In the middle joint of each digit of a prosthetic hand, a torsion spring opens the joint and a cord bends it. This part keeps the spring's coils in place and guides the cord round the joint's axle.

Requirements, with positions along the axle from the joint's middle:
- It runs on a steel axle of 2.99 mm and turns freely through 90°, without grease.
- The spring has six coils, 4.44 mm long in all. Its inside diameter is 7.2 mm with the joint straight and 6.9 mm with it fully bent.
- The 0.4 mm cord lies at 2.25 mm to one side, with its centre 4.2 mm from the axle's. It pulls up to 83 N and turns through as much as 60° here. It must not slip off sideways.
- The link leaves a round slot, 9.6 mm across and 6.1 mm wide. Ball bearings stand beyond it, at ±3.2 mm.

Five to a hand, 50 a year.

One turned piece does both jobs: a plain barrel for the coils and a grooved collar for the cord. Acetal slides on steel without grease and turns cleanly from rod.

The barrel is 6.4 mm across, so the fully wound spring still has 0.5 mm of play on it. The barrel's free length is 4.5 mm, just enough for the coils.

The collar is 9.2 mm across and 1.4 mm wide. Its groove has an 8 mm root, which puts the centre of a 0.4 mm cord at 4.2 mm. The groove is 0.6 mm wide and 0.6 mm deep, so the cord lies wholly below the rim.

At 60° the cord presses with 2 × 83 × sin 30° = 83 N. It does so 2.25 mm from the middle, only 0.4 mm short of the bore's chamfer, so the bore bears on its last 3 × 0.4 = 1.2 mm alone. The pressure there rises to 2 × 83 / (3 × 1.2) = 46 MPa at the edge. Acetal yields at about 65 MPa, so it holds, but this end of the bore wears first. The bore is 3.1 mm, with 0.3 mm chamfers. An overall length of 5.9 mm leaves 0.2 mm of play in the slot.

CAD program (CadQuery, mm):

```python
"""Spring arbor. It turns on a middle joint's axle and carries the spring's coils; the tendon lies in its collar's groove."""

import cadquery as cq

LEAD_IN = 0.3
ARBOR_D = 6.4
ARBOR_BORE = 3.1
ARBOR_L = 5.9
COLLAR_D, COLLAR_W, COLLAR_ROOT_D, COLLAR_GROOVE_W = 9.2, 1.4, 8, 0.6  # the collar of a middle joint's arbor is its pulley
COLLAR_Y = (ARBOR_L - COLLAR_W) / 2

r, bore, rim, root, end = ARBOR_D / 2, ARBOR_BORE / 2, COLLAR_D / 2, COLLAR_ROOT_D / 2, ARBOR_L / 2
low, high = COLLAR_Y - COLLAR_GROOVE_W / 2, COLLAR_Y + COLLAR_GROOVE_W / 2
outside = [(r - LEAD_IN, -end), (r, LEAD_IN - end), (r, end - COLLAR_W), (rim, end - COLLAR_W), (rim, low), (root, low), (root, high), (rim, high), (rim, end)]
arbor = (
    cq.Workplane("XZ")
    .polyline([(bore + LEAD_IN, -end), *outside, (bore + LEAD_IN, end), (bore, end - LEAD_IN), (bore, LEAD_IN - end)])
    .close()
    .revolve(360, (0, 0, 0), (0, 1, 0))
)

result = arbor
```
